Two of these pins hinge the lid of a pool robot, one on each side.

- Each joins three fixed ears, 3.2 mm thick, and two lid knuckles, 4.6 mm thick, which lie between them. From the outer face of the outermost ear, the ears begin at 0, 8.6 and 17.2 mm.
- The holes are 4.5 mm, except in the innermost ear, where the hole is 3.7 mm.
- The pin goes in by hand from the outer side after the lid is in place, and must then stay in. Nothing can be fitted from the inner side.
- The lid weighs about 0.4 kg and swings 95 degrees by hand.
- It runs wet in chlorinated water and dries in the sun.
- Yearly need: 120,000.

Access from one side only means that the pin must lock itself. I mould it in acetal, which slides well when wet and springs back after a snap.

The shank is 4.3 mm, free by 0.2 mm in the 4.5 mm holes. It steps down to a 3.5 mm neck in the innermost ear, and the step stops the pin from going too far. Beyond the ear a 4.4 mm head holds it. The neck is 3.6 mm long for a 3.2 mm ear, so the pin floats and cannot bind.

A slot 1.5 mm wide and 7 mm long splits the head so that its halves close through the 3.7 mm hole. Closing the slot narrows the head in one direction only, so two flats bring the other down to 2.4 mm; without them it would not pass.

The mould parts along the pin's length, and the slot runs in the direction of draw, so no slide is needed.

CAD program (build123d, mm):

```python
"""Hinge pin. Its shoulder lies on the inner ear."""

import math
from build123d import *

DRAFT = 0.7
SEAM = 0.4  # gap between an ear and a knuckle, and the pin's float along its axis
EAR = 3.2
KNUCKLE = 4.6
HINGE_BORE, HINGE_NECK, HINGE_PLAY = 4.5, 3.7, 0.2  # the inner ear has the smaller hole, and the pin is free in all
HINGE_NOSE, HINGE_FLATS, HINGE_SLOT = 2, 2.4, (1.5, 7)  # the pin's split head: its length, across its flats, and its slot
HINGE_PITCH = EAR + KNUCKLE + 2 * SEAM
HINGE_SPAN = 2 * HINGE_PITCH + EAR + 0.4


def slope(degrees):
    return math.tan(math.radians(degrees))


def outline(corners, grow=0.0, z=0.0):
    """A closed wire through corners (x, y) or (x, y, radius), moved outward by grow."""
    points = [Vector(c[0], c[1], z) for c in corners]
    sense = math.copysign(1, sum(a.cross(b).Z for a, b in zip(points, points[1:] + points[:1])))
    turns = []
    for k, corner in enumerate(corners):
        come, go = (points[k] - points[k - 1]).normalized(), (points[(k + 1) % len(points)] - points[k]).normalized()
        tip = points[k] + Vector(come.Y + go.Y, -come.X - go.X) * (sense * grow / (1 + come.dot(go)))
        if len(corner) < 3 or not corner[2]:
            turns.append([tip])
            continue
        radius = max(corner[2] + grow * math.copysign(1, sense * come.cross(go).Z), 0.3)
        half = math.acos(come.dot(go)) / 2
        leg = radius * math.tan(half)
        turns.append([tip - come * leg, tip + (go - come).normalized() * radius * (1 / math.cos(half) - 1), tip + go * leg])
    edges = []
    for turn, following in zip(turns, turns[1:] + turns[:1]):
        edges += [Edge.make_three_point_arc(*turn)] if len(turn) == 3 else []
        edges += [Edge.make_line(turn[-1], following[0])] if (turn[-1] - following[0]).length > 1e-6 else []
    return Wire(edges)


def prism(corners, z0, z1, draft=DRAFT, grow=0.0, on=Plane.XY):
    """An outline at z0, drawn to z1 and narrowing by the draft on the way."""
    foot = outline(corners, grow, z0)
    if not draft:
        return on * Solid.extrude(Face(foot), (0, 0, z1 - z0))
    return on * Solid.make_loft([foot, outline(corners, grow - abs(z1 - z0) * slope(draft), z1)], ruled=True)


def rect(x0, x1, y0, y1, radius=0):
    return [(x0, y0, radius), (x1, y0, radius), (x1, y1, radius), (x0, y1, radius)]


def block(x0, x1, y0, y1, z0, z1, radius=0, draft=DRAFT, on=Plane.XY):
    return prism(rect(x0, x1, y0, y1, radius), z0, z1, draft, on=on)


def box(x0, x1, y0, y1, z0, z1):
    return block(x0, x1, y0, y1, z0, z1, draft=0)


def turned(profile, x=0.0, y=0.0, on=Plane.XY):
    """A profile of (radius, z) revolved about an upright axis through x, y."""
    return on * (Pos(x, y) * Solid.revolve(Plane.XZ * Face(outline(profile)), 360, Axis.Z))


def pair(*shapes):
    """Features of one side, and their twins on the other."""
    return [*shapes, *[s.mirror(Plane.XZ) for s in shapes]]


def cut(*shapes):
    add(list(shapes), mode=Mode.SUBTRACT)


r, neck, barb = (HINGE_BORE - HINGE_PLAY) / 2, (HINGE_NECK - HINGE_PLAY) / 2, HINGE_BORE / 2 - 0.05
shoulder, tip, (width, length) = EAR + SEAM - HINGE_SPAN, -HINGE_SPAN - HINGE_NOSE, HINGE_SLOT
with BuildPart() as pin:
    add(turned([(0, 0), (r, 0, 0.5), (r, shoulder), (neck, shoulder), (neck, -HINGE_SPAN), (barb, -HINGE_SPAN), (barb, -HINGE_SPAN - 0.6),
                (neck - 0.2, tip), (0, tip)]))
    cut(box(-width / 2, width / 2, -3, 3, tip, tip + length), *pair(box(-3, 3, HINGE_FLATS / 2, 3, tip, -HINGE_SPAN)))

result = pin.part
```
